Air passes from a robot vacuum's bin to its fan through a port 46 mm wide and 5.9 high, with corners of radius 2. We need the seal for that joint. It is fixed in a seat round the port in the bin's front, 50.8 × 10.7 mm and 1.2 mm deep. When the bin is pushed home, straight on, a flat wall with the same port comes to 2.2 mm from the seat's floor. The fan pulls up to 2 kPa. The bin comes out after every few runs, and only a small sprung hook holds it in, so the seal must close with little force and recover each time. It must not narrow the port. Fine dust is all round it. 30,000 a year.

Little closing force and good recovery mean soft foam, and a flat ring can be die-cut from sheet.

The sheet is 3 mm thick. In the gap of 2.2 mm it is squeezed by 0.8, or 27%: enough to follow small errors in both mouldings, and light enough for the hook. Free, it stands 1.8 mm proud of the seat, so it meets the wall before the bin is home. As the bin comes straight on, the foam is pressed and not rubbed.

The opening matches the port, 46 × 5.9 mm with 2 mm corners, so the full section stays free. The ring is 2.2 mm wide all round, which makes it 50.4 × 10.3 mm outside and leaves 0.2 mm to the seat's walls. A narrower ring would be hard to cut and handle at this thickness.

CAD program (FreeCAD, mm):

```python
"""Outlet gasket."""

import FreeCAD as App
import Part
from FreeCAD import Vector

OUTLET = (47, 93, 63.1, 69)
GASKET_T = 3
GASKET_W = 2.2


def centred(w, h, r):
    x, y = w / 2, h / 2
    z = Vector(0, 0, 1)
    return Part.Face(Part.Wire([
        Part.makeLine(Vector(-x + r, -y, 0), Vector(x - r, -y, 0)),
        Part.makeCircle(r, Vector(x - r, -y + r, 0), z, 270, 360),
        Part.makeLine(Vector(x, -y + r, 0), Vector(x, y - r, 0)),
        Part.makeCircle(r, Vector(x - r, y - r, 0), z, 0, 90),
        Part.makeLine(Vector(x - r, y, 0), Vector(-x + r, y, 0)),
        Part.makeCircle(r, Vector(-x + r, y - r, 0), z, 90, 180),
        Part.makeLine(Vector(-x, y - r, 0), Vector(-x, -y + r, 0)),
        Part.makeCircle(r, Vector(-x + r, -y + r, 0), z, 180, 270),
    ]))


def gasket_plan(port, by=0):
    return centred(port[1] - port[0] + 2 * by, port[3] - port[2] + 2 * by, r=2 + by)


port = OUTLET

seal = gasket_plan(port, GASKET_W).extrude(Vector(0, 0, GASKET_T))
seal = seal.cut(gasket_plan(port).extrude(Vector(0, 0, GASKET_T)))

result = seal
Part.show(result)
```
